On either side of a boat's stern slot an upright wall parts a flooded middle space from a dry bay. Take as datum the foot of the frame at the wall's fore end, on its aft face, x aft and z up. The wall stands on the bottom plating, level along z = 0, and ends at the transom, x = 2,942. Its fore edge meets a frame up to z = 966 and, above that, the wall ahead; these and the transom are in place before it. Deck plates meet its top edge, which falls from z = 1,117 at the fore end to 904 at x = 1,892 and then runs level. Three cross members already stand on the bottom and pass through the wall's line: 8 thick at x = 942, up to z = 715; 10 thick at x = 1,702, up to 160; and 8 thick at x = 1,892, up to 463. A sloping floor joins the inner face, from z = 966 at the fore end to 188 at the transom. Water may stand to z = 904 on one side only. Eight walls a year; sheet is 3 m long.

The cross members are in place first, so the wall has to come down over them. Three slots, open at the foot, let it drop in as one plate. Cutting it into short panels between the frames would add upright seams to a wall that must not leak.

Each slot is 3 mm wider than its member, 1.5 mm a side, and ends 1.5 mm above the member's top. The wall also stops 1.5 mm short of the fore frame and of the transom, so it runs from x = 1.5 to 2,940.5. With slots only 0.2 mm wider it would not drop in: 8 mm plate alone may be 0.2 mm too thick, and welded frames easily stand a millimetre out of place. Fillets between the bottom and the cross members, the fore frame and the transom stop 20 mm short of the wall and are finished once it stands: a 5 mm fillet there would hold it 3.5 mm up. Welding closes the gaps, with the fillets' legs larger by the gap.

I use 6 mm 5052-H32, laser-cut. The largest panel below the sloping floor is about 850 × 940 mm, with a mean head near 0.48 m, or 4.8 kN/m². Held at its edges it sees 0.35 × 0.0048 × 850²/6² = 34 N/mm², well under the 65 or so of welded 5052. At 2,939 mm the wall fits one sheet. The blank is flat and has no handed features, so turned over it serves the other side.

The part in CadQuery (millimetres):

```python
"""Slot wall 2, the port one, in the boat's coordinates: the brief's datum lies at x = 9058, z = 532.5, and the wall's faces at y = -600 (dry bay) and -594.
It stands on the bottom, slotted over two frames and the low strut floor between them."""

import math
import cadquery as cq

LENGTH = 12000
KEEL_Z, KEEL_HALF, DEADRISE = 420, 180, 15
BOTTOM_T = 10
SIDE_T = 6
DECK_T = 6
FRAME_T = 8
FRAME = [1450 + 950 * k for k in range(11)]
ENGINE_AFT = FRAME[7]
STEERING_X = FRAME[10]
WELL_Z = 1750
WELL_X = ENGINE_AFT + FRAME_T
SLOT_HALF, SLOT_Z, AFT_DECK_Z, SLOT_WALL_BUTT = 600, 720, 1430, FRAME[8] + FRAME_T
WET_WALL_PLAY = 1.5  # beside and above each member in its slot, and at each end of the wall: it drops in between welded frames
STRUT_FLOOR_X = 10760
STRUT_FLOOR_H = 160


def tan(a): return math.tan(math.radians(a))


def along(y):
    """Workplane of a wall: x and z, its thickness to port of y."""
    return cq.Workplane("XZ", origin=(0, y, 0))


def bottom_z(y):
    return KEEL_Z + (abs(y) - KEEL_HALF) * tan(DEADRISE)


def slipway_z(x):
    return WELL_Z + (SLOT_Z - WELL_Z) * (x - WELL_X) / (LENGTH - WELL_X)


def on_quarter(x):
    """A point on top of the deck plating, which slopes down to the steering frame and runs level aft of it."""
    if x >= STEERING_X:
        return x, AFT_DECK_Z + DECK_T
    slope = (AFT_DECK_Z - WELL_Z) / (STEERING_X - WELL_X)
    return x, WELL_Z + slope * (x - WELL_X) + DECK_T * math.hypot(1, slope)


foot = bottom_z(SLOT_HALF)
crossings = [*[(x, FRAME_T, slipway_z(x + FRAME_T) - foot) for x in FRAME[9:]], (STRUT_FLOOR_X, BOTTOM_T, STRUT_FLOOR_H)]

fore, aft = SLOT_WALL_BUTT + WET_WALL_PLAY, LENGTH - WET_WALL_PLAY

wall = (
    along(SIDE_T - SLOT_HALF)
    .polyline([(fore, foot), (aft, foot), on_quarter(aft), on_quarter(STEERING_X), on_quarter(fore)])
    .close()
    .extrude(SIDE_T)
)

slots = along(SIDE_T - SLOT_HALF)
for x, t, high in crossings:
    slots = slots.moveTo(x + t / 2, foot).rect(t + 2 * WET_WALL_PLAY, 2 * (high + WET_WALL_PLAY))

result = wall.cut(slots.extrude(SIDE_T))
```
